Please design the soft stop that ends the opening stroke of a small air gripper. It rides on the piston rod. Datum is the flat plate at the rod's lower end, 16 mm across. From there the rod has a neck 10.4 mm in diameter and 1.8 mm long, then a shoulder of 10.92 mm. The stop goes on from the neck's end before the plate is fitted.

With the gripper closed, the flat end of the 20 mm bore lies 7.7 mm above the plate. The stroke must end at 5.9 mm. That end face has a central opening of 11.6 mm. The stop takes up to 220 N, 180 times a minute, in dry air at 5 to 60 °C. 50,000 a year.

The stop's height is what remains of the 7.7 mm after a 5.9 mm stroke: 1.8 mm. It needs a tough, springy material and a shaped face, so it is injection moulded in TPU.

The ring is 1.4 mm thick, with a rounded bead 0.4 mm high and 1 mm wide on top. The bead touches first on a narrow line and spreads, so the stop begins softly. Pressed over its full width at 13.5 mm mean diameter, it carries 220 N on 42 mm², about 5 MPa. It lands wholly on the flat end face, outside the 11.6 mm opening.

The bore is 10.1 mm on a 10.4 mm neck, so the ring grips. The rod's shoulder overlaps it, so it can lift 0.4 mm at most when the piston goes back. Outside it matches the plate at 16 mm.

CAD program (build123d, mm):

```python
"""Bumper. A ring that grips the rod's neck; its bead meets the end of the bore."""

from build123d import *

ROD_HOLE_D = 11
MAGNET_D = 16
BUMPER_T, BUMPER_BORE, BEAD_H, BEAD_W = 1.8, 10.1, 0.4, 1
ROD_D = ROD_HOLE_D - 0.08  # ground h6; 0.05 to 0.09 of play is left in the anodised hole

inside, outside, shoulder = BUMPER_BORE / 2, MAGNET_D / 2, BUMPER_T - BEAD_H
middle = (ROD_D / 2 + outside) / 2
with BuildPart() as bumper:
    with BuildSketch(Plane.XZ):
        with BuildLine():
            ring = Polyline((middle - BEAD_W / 2, shoulder), (inside, shoulder), (inside, 0), (outside, 0), (outside, shoulder), (middle + BEAD_W / 2, shoulder))
            ThreePointArc(ring @ 1, (middle, BUMPER_T), ring @ 0)
        make_face()
    revolve(axis=Axis.Z)

result = bumper.part
```
